An air-driven pump for wafer wet benches moves 20 L/min, and needs a piece that carries the liquid between its PTFE head and a union for 3/4 inch tube (19 x 16 mm); 1,200 are needed a year. Measured outward from the head's axis, the piece starts at 46 mm on the floor of a 19 mm socket, where a 16 mm passage opens, and leaves the head at 61 mm through a neck 1.5 mm thick; the union takes in its last 25 mm, and the union's nut, 22 mm long, covers 6 mm more and must slide back 16 mm to come off its thread. HF, HCl, sulphuric acid, peroxide and ammonia pass through at 5 to 100 °C and up to 0.45 MPa, less when hot, and the joint with the head may use no seal ring, glue or metal.

A joint without seal or glue means fusing the piece to the head, so it is extruded PFA tube, sawn square. PFA resists all the listed liquids and flows when melted, so it can bond to the thin PTFE neck.

- **Section:** 19 x 16 mm fits the socket and the union as bought. The bore continues the head's passage without a step, and 20 L/min through 201 mm² runs at 1.7 m/s.
- **Wall:** at 0.45 MPa the 1.5 mm wall sees 0.45 x 16 / (2 x 1.5) = 2.4 MPa.
- **Length:** 104 mm puts 15 mm in the head and 31 mm in the union and its nut. The 58 mm left bare lets the nut slide back and a spanner reach it.
- **Ends:** they are plain. One sits flat on the socket's floor, and the union grips the other on its smooth outside.

The part in OpenSCAD (millimetres):

```openscad
// Port tube. z = 0 is the end on the socket's floor, 46 mm from the head's axis; z points outward.

$fn = 96;

PASSAGE_D = 16;
TUBE_D = 19;
TUBE_L = 104;

eps = 0.01;

difference() {
    cylinder(d = TUBE_D, h = TUBE_L);
    translate([0, 0, -eps])
        cylinder(d = PASSAGE_D, h = TUBE_L + 2 * eps);
}
```
